Swinging a toy puppy's front legs through 29° at about two strokes a second is this lever's job: a link drives it, and it turns a hexagon shaft, 4 mm across flats, that carries both legs. Along the shaft from the toy's middle plane, a bush from the other side ends at 3 mm, a 7.2 mm guide tube reaches to 9.6, the body's 7.2 mm bearing lies from 21.4 to 25.4 and the leg begins at 26; the link is 3 mm thick, from 17.3 to 20.3, with a 4.6 mm eye 16.5 mm from the shaft, toward one corner of the hexagon. A child pulling a paw can put 200 N on the link, and 100,000 levers are needed a year.

The lever is also the shaft's bearing, so I want a plastic that slides well and doesn't creep out of its press fit: acetal, moulded in one piece.

A hub runs from 3 to 26 mm, so it butts against the bush and reaches the leg. Its outer end is a 7 mm journal in the body's bearing. The hexagon bore is tightest at 14 mm, 3.91 across flats, and is drafted both ways from there, since two core pins meet at that plane.

The arm is 3 mm thick and tapers from 9.6 to 8.4 mm wide. At 200 N it bends at the hub's edge with 200 × 12.5 / 43 = 58 MPa, below acetal's 65 or so, but the link sits to one side and twists it as well, so first samples should be pulled. The pin is 4.4 mm across and ends at 20.6 mm, 0.3 mm past the link, so that a washer-head screw in its cored hole keeps the link on without clamping it. At its root the pin sees about 45 MPa.

CAD program (CadQuery, mm):

```python
"""Shoulder lever."""

import math
import cadquery as cq

DRAFT = 1
FRONT_SEAM = 30.5  # from the middle plane
SHOULDER_BAND = 4.5  # the shoulder reaches this far inside the leg's seam
PILOT = 1.85
SHOULDER_FLAT = 25.4
BUSH_L = 4
AXLE = 4
TAPER_PRESS = 0.09
AXLE_JOINT = 3
CRANK_WEB = 8.4
HUB_DRAFT = 0.6
AXLE_HUB = 7
LEVER_HUB = 8.4
LEVER_T = 3
PIN_END = 20.6
CRANK_PIN, RUN = 4.4, 0.2
SHOULDER_LEVER, SHOULDER_LEVER_Z = (16.5, 116), 14


def polar(at, length, angle):
    return (at[0] + length * math.cos(math.radians(angle)), at[1] + length * math.sin(math.radians(angle)))


def post(at, d, z0, z1, draft=DRAFT):
    """A round boss or core, d across at z0 and growing toward z1."""
    length = abs(z1 - z0)
    end = d / 2 + length * math.tan(math.radians(draft))
    return cq.Workplane(obj=cq.Solid.makeCone(d / 2, end, length, cq.Vector(*at, z0), cq.Vector(0, 0, z1 - z0)))


def lead_in(at, d, z, way, size=0.3):
    """The chamfer at the mouth of a hole that goes on from z that way."""
    return cq.Workplane(obj=cq.Solid.makeCone(d / 2 + size, d / 2 - size, 2 * size, cq.Vector(*at, z), cq.Vector(0, 0, way)))


def pilot(at, mouth, end):
    """The cored hole that a tapping screw cuts its thread in."""
    return post(at, PILOT, mouth, end, -DRAFT * 0.6)


def keyed(flats, tight, end):
    """The seat of a hexagon shaft: it grips where it is narrowest and is drafted from there to its end."""
    length = abs(end - tight)
    mouth = flats - TAPER_PRESS + 2 * length * math.tan(math.radians(HUB_DRAFT))
    plane = cq.Plane(origin=(0, 0, end), xDir=(1, 0, 0), normal=(0, 0, tight - end))
    return cq.Workplane(plane).polygon(6, 2 * mouth / math.sqrt(3)).extrude(length, taper=HUB_DRAFT)


tip = (SHOULDER_LEVER[0], 0)
top = SHOULDER_LEVER_Z + LEVER_T
shoulder, end = SHOULDER_FLAT - BUSH_L - RUN, FRONT_SEAM - SHOULDER_BAND

# the arm, round the hub and the crank pin
hub_r, tip_r = LEVER_HUB / 2 + 0.6, CRANK_WEB / 2
way = math.degrees(math.acos((hub_r - tip_r) / tip[0]))
arm = (
    cq.Workplane("XY", origin=(0, 0, SHOULDER_LEVER_Z))
    .moveTo(*polar((0, 0), hub_r, -way))
    .lineTo(*polar(tip, tip_r, -way))
    .threePointArc((tip[0] + tip_r, 0), polar(tip, tip_r, way))
    .lineTo(*polar((0, 0), hub_r, way))
    .threePointArc((-hub_r, 0), polar((0, 0), hub_r, -way))
    .close()
    .extrude(LEVER_T, taper=DRAFT)
)

# the hub that reaches in to the bush, the shoulder and the journal
slope = math.tan(math.radians(HUB_DRAFT))
shoulder_r = (LEVER_HUB - 0.4) / 2
shaft = (
    cq.Workplane("XZ")
    .polyline([
        (0, AXLE_JOINT),
        (AXLE_HUB / 2 - (SHOULDER_LEVER_Z - AXLE_JOINT) * slope, AXLE_JOINT),
        (AXLE_HUB / 2, SHOULDER_LEVER_Z),
        (shoulder_r + (shoulder - top) * slope, top),
        (shoulder_r, shoulder),
        (AXLE_HUB / 2, shoulder),
        (AXLE_HUB / 2, end - 0.3),
        (AXLE_HUB / 2 - 0.3, end),
        (0, end),
    ])
    .close()
    .revolve(360, (0, 0), (0, 1))
)

# the crank pin, with a chamfered end
pin = (
    cq.Workplane("XY", origin=(*tip, top))
    .circle(CRANK_PIN / 2)
    .extrude(PIN_END - top)
    .faces(">Z")
    .edges()
    .chamfer(0.3)
)

arm = arm.union(shaft).union(pin)
for mouth in (AXLE_JOINT, end):
    arm = arm.cut(keyed(AXLE, SHOULDER_LEVER_Z, mouth))
    arm = arm.cut(lead_in((0, 0), 1.1 * AXLE, mouth, SHOULDER_LEVER_Z - mouth))

result = arm.cut(pilot(tip, PIN_END, SHOULDER_LEVER_Z))
```
